This part holds a small servo's motor, sensor and gear axes in line. Datum: middle of the case base, x toward the motor, z up.

- Covers meet it at z 5.6 (24 × 11.7 mm) and z 16.8.
- Motor, x 4.7: can 10 mm round, 8 over flats, 12 long; front face z 14.1, boss 4 × 0.9.
- Potentiometer, x −6.3: 8 mm square with its lead-end corners cut off by 2.4 mm, top z 14.1, 3 mm centring socket, two 1.8 mm hooks at y ±4 that catch above z 15.2.
- Output shaft, x −6.3: 1.2 mm, turning, 14 N sideways.
- Fixed gear pin, x −0.6: 1 mm, from z 14.6, 10 N.
- First gear: on the pin from z 15.6, 9.2 mm across. Second gear: on the shaft from z 16.6, 9.4 mm across, its 4.6 mm nest resting at z 16.8.
- Board: x −10.25 to −0.45, 9.3 mm wide, top z 6.95; lead-end corners notched 1.55 × 2.2 mm to pass the screws.
- Lead sleeve: 4.6 × 2.3 mm at z 5.6, lead end.
- Screws: 1.2 mm at (±10.5, ±4.3).

Motor torque is 1 mN m. We need 300,000 a year.

Three axes must keep their centres, so one ABS moulding carries them all in a deck 1.1 mm thick. ABS shrinks little, and 1.05 mm walls still fill.

The motor's boss is pressed into a bore 0.036 mm under size. Four ribs on the can's flats take its torque, and three on its round sides steady it sideways. The pin is pressed 1 mm into a blind boss, whose top also carries the first gear.

The output shaft runs in a 1.23 mm bore. A spigot below the deck lengthens this bearing to 1.7 mm and centres the potentiometer: 14 N / (1.2 × 1.7) is about 7 MPa. Of two pairs of ribs, the one nearer the motor clocks the potentiometer, whose cut corners miss the other; the lower ends of both are the board's ledges.

The second gear rests on a crescent, not a full ring, because the first gear sweeps through the missing side. The screw holes taper so that the core pulls out downward.

The part in build123d (millimetres):

```python
"""Middle case."""

import math
from build123d import *

LENGTH, WIDTH, CORNER = 24, 11.7, 0.9
WALL = 1.05  # thick enough for ABS to fill
DRAFT, BOTTOM_DRAFT = 0.6, 1
LOWER_SEAM = 5.6
UPPER_SEAM = 16.8
INSIDE_R = 0.25
LIP, LIP_HIGH, LIP_PLAY, LIP_BREAK = 0.5, 0.5, 0.05, 3
RIB = 1
GATE_POST_X = 8.6
GATE_POST_D = 1.4
GEAR_DECK_UNDER, GEAR_DECK = 14.1, 15.2  # sunk below the seam, which leaves height for wide teeth
SCREW_X = 10.5
SCREW_Y = 4.3
SCREW_CLEAR = 1.3
BOSS_R = 1.65
SCREW_SPOTS = [(i * SCREW_X, j * SCREW_Y) for i in (-1, 1) for j in (-1, 1)]
ADDENDUM = 1.1
STAGE_1 = (0.2, 8, 45, 0.6, -0.6, 20, 1.5, 0.25)
STAGE_2 = (0.2, 11, 45, 0.6, -0.07, 20, 1.35, 0.2)
CENTRES = 5.7  # from the output shaft to the gear pin
OUTPUT_X = -6.3
PIN_X = OUTPUT_X + CENTRES
MOTOR_X = PIN_X + STAGE_1[0] * (STAGE_1[1] + STAGE_1[2]) / 2
SEAT_PLAY = 0.03
WHEEL_GAP = 0.3
TIP_GAP = 0.15
PLAY = 0.1
GAP = 0.2
PIN_GRIP = 0.015
BOSS_GRIP = 0.036
RIB_GRIP = 0.08
FACE_1 = 0.7
GEAR_1_Z = 15.6
GEAR_2_Z = GEAR_1_Z + FACE_1 + WHEEL_GAP
PIN_D = 1
PIN_Z = 14.6
PIN_BOSS_R = 1.2
CRESCENT_R, CRESCENT_BORE_R, CRESCENT_PAST, NEST_DEEP = 2.2, 1, 0.7, 0.2  # the second gear's seat
POT_SHAFT_D = 1.2
MOTOR_D = 10
MOTOR_FLATS = 8
MOTOR_BOSS_D = 4
MOTOR_RIB_PITCH = 4.4
CRADLE_X = -4.1
CRADLE_GAP = 5.4
CRADLE_THICK = 1.2
CRADLE_LONG = 8
POT_D = 8
SPIGOT_D = 3
SPIGOT_HIGH = 0.6
HOOK_WIDE = 1.8
WIRE_D = 1.1
BOARD_THICK = 0.8
BOARD_Z = LOWER_SEAM + WIRE_D / 2
LEDGE_XS = (-8.4, -3.6)
RELIEF_NECK_WIDE, RELIEF_NECK_HIGH, RELIEF_NECK_CORNER, RELIEF_SQUEEZE = 4.6, 2.3, 0.6, 0.25
LOW = (Align.CENTER, Align.CENTER, Align.MIN)
HIGH = (Align.CENTER, Align.CENTER, Align.MAX)


def lean(z):
    """How far the drafted outside of the case stands in at height z."""
    return abs(z - LOWER_SEAM) * math.tan(math.radians(DRAFT if z > LOWER_SEAM else BOTTOM_DRAFT))


def level(z):
    return Plane.XY.offset(z)


def drafted(plan, high, angle=DRAFT):
    """A level sketch drawn up (or down, if high is negative), narrowing as it goes."""
    way = (0, 0, math.copysign(1, high))
    with BuildPart() as prism:
        for face in plan.faces():
            solid = Solid.extrude(face, Vector(0, 0, high))
            add(solid.draft([f for f in solid.faces() if abs(f.normal_at().Z) < 0.5], Plane(face.center(), z_dir=way), angle))
    return prism.part


def pocket(plan, high, angle=DRAFT):
    """A drafted hollow with its far corners rounded."""
    with BuildPart() as hollow:
        add(drafted(plan, high, angle))
        fillet(hollow.edges().group_by(Axis.Z)[-1 if high > 0 else 0], INSIDE_R)
    return hollow.part


def case_plan(z, corner=CORNER):
    """The case's outline at height z."""
    with BuildSketch(level(z)) as plan:
        RectangleRounded(LENGTH - 2 * lean(z), WIDTH - 2 * lean(z), corner - lean(z))
    return plan.sketch


def room_plan(z, boss_r):
    """The room inside the walls at height z, less the four screw bosses."""
    step = lean(z) + WALL
    with BuildSketch(level(z)) as plan:
        Rectangle(LENGTH - 2 * step, WIDTH - 2 * step)
        with Locations(*[(x * (1 + 1 / SCREW_X), y * (1 + 1 / SCREW_Y)) for x, y in SCREW_SPOTS]):
            RectangleRounded(2 * boss_r + 2, 2 * boss_r + 2, boss_r, mode=Mode.SUBTRACT)
    return plan.sketch


def wheel_room(stage):
    """The radius that a stage's wheel needs, with the gap round its tips."""
    module, _, teeth, _, shift, *_ = stage
    return module * (teeth / 2 + ADDENDUM + shift) + TIP_GAP


def flatted_plan(d, flats, z):
    """A circle with two flats that face along y."""
    with BuildSketch(level(z)) as plan:
        Circle(d / 2)
        Rectangle(2 * d, flats, mode=Mode.INTERSECT)
    return plan.sketch


def relief_notch():
    """The opening in the end wall, half in each case part. It squeezes the strain relief's neck onto the lead."""
    with BuildSketch(Plane.YZ.offset(-LENGTH / 2 - 1)) as plan:
        with Locations((0, LOWER_SEAM)):
            RectangleRounded(RELIEF_NECK_WIDE, RELIEF_NECK_HIGH - RELIEF_SQUEEZE, RELIEF_NECK_CORNER)
    return plan.sketch


def lip_plan(seam, play):
    """The stepped dust lip of a seam. It stops short of the screw bosses and of the lead end."""
    step = lean(seam) + LIP + play
    with BuildSketch(level(seam)) as plan:
        Rectangle(2 * (SCREW_X - BOSS_R - play), WIDTH - 2 * step)
        Rectangle(LENGTH / 2 - step, 2 * (SCREW_Y - BOSS_R - play), align=(Align.MIN, Align.CENTER))
    return plan.sketch


def side_ribs(xs, across, z, thick=RIB):
    """Pairs of ribs on the long walls at height z, with a gap of across between them."""
    with BuildSketch(level(z)) as plan:
        with Locations(*[(x, 0) for x in xs]):
            Rectangle(thick, WIDTH - 2 * (LIP + LIP_PLAY) - 0.1)
        Rectangle(LENGTH, across, mode=Mode.SUBTRACT)
    return plan.sketch


def motor_cradle():
    """Seven ribs that grip the can: four on its flats for the torque, three on its round sides for the mesh."""
    with BuildSketch(level(GEAR_DECK_UNDER)) as plan:
        add(side_ribs((MOTOR_X - MOTOR_RIB_PITCH / 2, MOTOR_X + MOTOR_RIB_PITCH / 2), MOTOR_FLATS - RIB_GRIP, 0))
        add(side_ribs((MOTOR_X + CRADLE_X,), CRADLE_GAP, 0, CRADLE_THICK))
        with Locations((MOTOR_X, 0)):
            Rectangle(LENGTH / 2 - LIP - MOTOR_X, CRADLE_THICK, align=(Align.MIN, Align.CENTER))
            add(flatted_plan(MOTOR_D - RIB_GRIP, MOTOR_FLATS - 2 * RIB_GRIP, 0), mode=Mode.SUBTRACT)
    return drafted(plan.sketch, -CRADLE_LONG)


high = UPPER_SEAM - LOWER_SEAM
with BuildPart() as case:
    add(drafted(case_plan(LOWER_SEAM), high))
    add(pocket(room_plan(LOWER_SEAM, BOSS_R), GEAR_DECK_UNDER - LOWER_SEAM), mode=Mode.SUBTRACT)
    # Ribs clock the potentiometer, and their ends are the board's ledges
    add(drafted(side_ribs(LEDGE_XS, POT_D - RIB_GRIP, GEAR_DECK_UNDER), BOARD_Z + BOARD_THICK - GEAR_DECK_UNDER))
    add(motor_cradle())
    # Lip that locates the top cover; it breaks off beside the second wheel
    with BuildSketch(level(UPPER_SEAM)):
        add(lip_plan(UPPER_SEAM, LIP_PLAY).moved(Pos(0, 0, -UPPER_SEAM)))
        with Locations((OUTPUT_X, 0)):
            Rectangle(LIP_BREAK, WIDTH, mode=Mode.SUBTRACT)
    extrude(amount=LIP_HIGH)
    # Well over the gear deck, eased round the first two wheels
    with BuildSketch(level(GEAR_DECK)):
        add(room_plan(UPPER_SEAM, BOSS_R).moved(Pos(0, 0, -UPPER_SEAM)))
    extrude(amount=UPPER_SEAM + LIP_HIGH - GEAR_DECK, mode=Mode.SUBTRACT)
    for x, z, stage in ((PIN_X, GEAR_1_Z, STAGE_1), (OUTPUT_X, GEAR_2_Z, STAGE_2)):
        with Locations((x, 0, z - GAP)):
            Cylinder(wheel_room(stage), high, align=LOW, mode=Mode.SUBTRACT)
    # Crescent that carries the second gear; it reaches past the axis as far as the first wheel allows
    with BuildSketch(level(GEAR_DECK)):
        with Locations((OUTPUT_X + CRESCENT_PAST, 0)):
            Rectangle(2 * CRESCENT_R, 2 * CRESCENT_R, align=(Align.MAX, Align.CENTER))
        with Locations((OUTPUT_X, 0)):
            Circle(CRESCENT_R, mode=Mode.INTERSECT)
            Circle(CRESCENT_BORE_R, mode=Mode.SUBTRACT)
    extrude(amount=GEAR_2_Z + NEST_DEEP - GEAR_DECK)
    # Lower bearing of the output; its boss is the spigot that centres the potentiometer
    with Locations((OUTPUT_X, 0, GEAR_DECK_UNDER)):
        Cylinder(SPIGOT_D / 2, SPIGOT_HIGH, align=HIGH)
    with Locations((OUTPUT_X, 0, GEAR_DECK)):
        CounterSinkHole((POT_SHAFT_D + SEAT_PLAY) / 2, POT_SHAFT_D / 2 + PLAY, 2 * WALL, 90)
    # Windows for the potentiometer's hooks
    with Locations(*[(OUTPUT_X, side * (POT_D - RIB) / 2, GEAR_DECK_UNDER) for side in (-1, 1)]):
        Box(HOOK_WIDE + PLAY, RIB, GEAR_DECK - GEAR_DECK_UNDER, align=LOW, mode=Mode.SUBTRACT)
    # Post that takes the gate, away from the faces that run
    with Locations((GATE_POST_X, 0, GEAR_DECK)):
        Cone(GATE_POST_D / 2 + PLAY, GATE_POST_D / 2, UPPER_SEAM - GEAR_DECK, align=LOW)
    # Lower seat of the gear pin, and the pilot of the motor's boss
    with Locations((PIN_X, 0, GEAR_DECK)):
        Cylinder(PIN_BOSS_R, GEAR_1_Z - GEAR_DECK, align=LOW)
    with Locations((PIN_X, 0, GEAR_1_Z)):
        CounterSinkHole((PIN_D - PIN_GRIP) / 2, PIN_D / 2 + PLAY, GEAR_1_Z - PIN_Z, 90)
    with Locations(Plane((MOTOR_X, 0, GEAR_DECK_UNDER), z_dir=(0, 0, -1))):
        CounterSinkHole((MOTOR_BOSS_D - BOSS_GRIP) / 2, MOTOR_BOSS_D / 2 + PLAY, 2 * WALL, 90)
    extrude(lip_plan(LOWER_SEAM, 0), LIP_HIGH + PLAY, mode=Mode.SUBTRACT)
    extrude(relief_notch(), 1 + WALL + PLAY, mode=Mode.SUBTRACT)
    with Locations(*[(x, y, LOWER_SEAM) for x, y in SCREW_SPOTS]):
        Cone(SCREW_CLEAR / 2 + lean(UPPER_SEAM), SCREW_CLEAR / 2, high, align=LOW, mode=Mode.SUBTRACT)

result = case.part
```
